Needed: 800,000 a year of the spindle that carries one propeller of a toy quadcopter, four to each aircraft. Heights are from the underside of the lower of two oiled bronze bushes, both of 1.5 mm bore: they occupy 0 to 2 mm and 4.3 to 6.3 mm, the upper one is fitted after the spindle, and the pocket below ends at −1.05 mm. A gear with a 1.12 mm bore must rest at 9.65 mm and reaches 12.8 mm; the propeller's blind 1.12 mm bore starts at 13.8 mm and must bottom at 17.4 mm. The spindle turns at up to 16,700 rpm with 2.8 mN·m, lifts with 0.35 N, and has to stay in place when the owner pulls the propeller off with about 30 N.

Cold heading suits this shape and number: the wire is already at journal size, a collar is upset on it, and the upper end is extruded thinner. Stainless 304 needs no plating that would alter the fits.

The journals are 1.47 mm, 0.03 mm under the bushes' bore. Between the bushes sits a collar 2 mm across and 2 mm long, which leaves 0.3 mm of end float. It takes the lift, and the 30 N pull too: over its 1.37 mm² of contact that is 22 MPa, and only briefly.

At 9.65 mm the shaft steps down to 1.2 mm. The upper bush passes over this end, and the shoulder sets the gear's height. The end is knurled under the gear to carry torque and plain under the propeller, so that the propeller can come off again. Plain throughout, it would hold the gear only by the friction of a 0.08 mm press fit, which slackens as the gear's acetal creeps. So a straight knurl of 20 grooves is rolled from 10 to 12.5 mm; its crests, 1.25 mm across, bite 0.025 mm deeper all round than the plain end. Both tips are chamfered for assembly.

The part in FreeCAD (millimetres):

```python
"""Rotor shaft. Its lower tip is at z = 0, which is 0.3 below the underside of the lower bush.
The heights among the constants are those in the aircraft, where that underside is at 19.6."""

import FreeCAD as App
import Part
from FreeCAD import Vector

BUSH_BORE = 1.5
BUSH_L = 2
LOWER_BUSH_Z = 19.6
SHAFT_D, SEAT_D, SHAFT_Z, SHAFT_TOP = BUSH_BORE - 0.03, 1.2, 19.3, 37
COLLAR_D, COLLAR_L, COLLAR_Z = 2, 2, LOWER_BUSH_Z + BUSH_L + 0.05  # 0.3 of end float between the bushes
GEAR_Z = 29.25
KNURL_Z, KNURL_D, KNURL_GROOVES, KNURL_DEPTH = (29.6, 32.1), 1.25, 20, 0.07  # within the gear's bore; measured over the crests


def turned(profile):
    """A profile of (r, z) revolved about z."""
    points = [Vector(r, 0, z) for r, z in profile]
    face = Part.Face(Part.makePolygon(points + points[:1]))
    return face.revolve(Vector(0, 0, 0), Vector(0, 0, 1), 360)


def shaft_profile():
    """The collar bears the lift against the upper bush; the bush passes over the thinner end, whose shoulder stops the wheel."""
    r, collar, step, length = SHAFT_D / 2, COLLAR_Z - SHAFT_Z, GEAR_Z - SHAFT_Z, SHAFT_TOP - SHAFT_Z
    return [(0, 0), (r - 0.15, 0), (r, 0.3), (r, collar), (COLLAR_D / 2, collar), (COLLAR_D / 2, collar + COLLAR_L), (r, collar + COLLAR_L), (r, step), (SEAT_D / 2, step),
            (SEAT_D / 2, length - 0.3), (SEAT_D / 2 - 0.15, length), (0, length)]


shaft = turned(shaft_profile())

# the straight knurl under the gear: the metal rolled out of its grooves raises the crests
low, high = (z - SHAFT_Z for z in KNURL_Z)
root, cut = KNURL_D / 2 - KNURL_DEPTH, KNURL_DEPTH + 0.01
knurl = Part.makeCylinder(KNURL_D / 2, high - low, Vector(0, 0, low))
shaft = shaft.fuse(knurl).removeSplitter()

corners = [Vector(root, 0, low), Vector(root + cut, -cut, low), Vector(root + cut, cut, low)]
groove = Part.Face(Part.makePolygon(corners + corners[:1])).extrude(Vector(0, 0, high - low))
grooves = [groove.rotated(Vector(0, 0, 0), Vector(0, 0, 1), i * 360 / KNURL_GROOVES) for i in range(KNURL_GROOVES)]

result = shaft.cut(grooves)
Part.show(result)
```
